A folding machine's bending leaf hangs from a hinge at each end. At each hinge a cheek on the leaf's outer end carries one bearing; 600 cheeks a year.

Datum: the hinge axis, with the leaf hanging straight down.

- Leaf: steel plate 15 mm thick, lying 1 to 16 mm ahead of the axis. Its end edge, which the cheek joins, runs from 42 to 160 mm below the axis.
- Bearing: a pressed-in bush, 18 mm bore, 20 mm outside, 20 mm long, with a 3 mm oil hole at mid-length that must be reached from above.
- A fixed lug stands 1 mm inboard of the leaf's end plane. Its plate runs on down behind the leaf, and the hanging leaf rests against the plate's front edge as far as 58 mm below the axis; from there the edge slopes away to the rear.
- Clamp parts pass above and behind; keep within 35 mm of the axis there.
- Load: 6.5 kN on the bearing, in any direction across the axis.
- The leaf swings 130 degrees, up to 200 times a day, in a dusty shop.

The cheek is a plain block of S235 flat bar, 45 × 20 mm and 142.5 mm long. The 20 mm thickness matches the bush. It ends 22.5 mm above the axis, so its corners swing at a radius of 32 mm, inside the limit.

Below, it reaches 120 mm down and so laps the leaf's edge for 78 mm, which gives two long welds. The front one runs the whole 78 mm. The rear one starts only 65 mm below the axis and is 55 mm long: higher up, its bead would strike the lug's plate and keep the leaf from hanging straight down. Where the leaf begins, 42 mm below the axis, a 6.5 kN side load makes 273 N m; on 20 × 45 mm that is 40 MPa. Beside the 20 mm bore 12.5 mm of metal is left on each side.

It is sawn, drilled with a pilot hole, welded to the leaf on a mandrel and only then reamed to size in line with the other hinge bores, since welding would spoil a finished bore. A 3 mm hole from the top edge feeds oil to the bush. The cheek is painted.

The model, in FreeCAD:

```python
"""Outer cheek."""

import FreeCAD as App
import Part
from FreeCAD import Vector

OIL_D = 3  # oil hole over the bush
FORK_W = 45
FORK_T = 20
FORK_DEPTH = 120
HINGE_BUSH_D = 20
depth = FORK_DEPTH

cheek = Part.makeBox(
    FORK_W, FORK_W / 2 + depth, FORK_T, Vector(-FORK_W / 2, -depth, 0)
)
bush_hole = Part.makeCylinder(HINGE_BUSH_D / 2, FORK_T)
oil_hole = Part.makeCylinder(
    OIL_D / 2, FORK_W, Vector(0, 0, FORK_T / 2), Vector(0, 1, 0)
)

result = cheek.cut(bush_hole).cut(oil_hole)
Part.show(result)
```
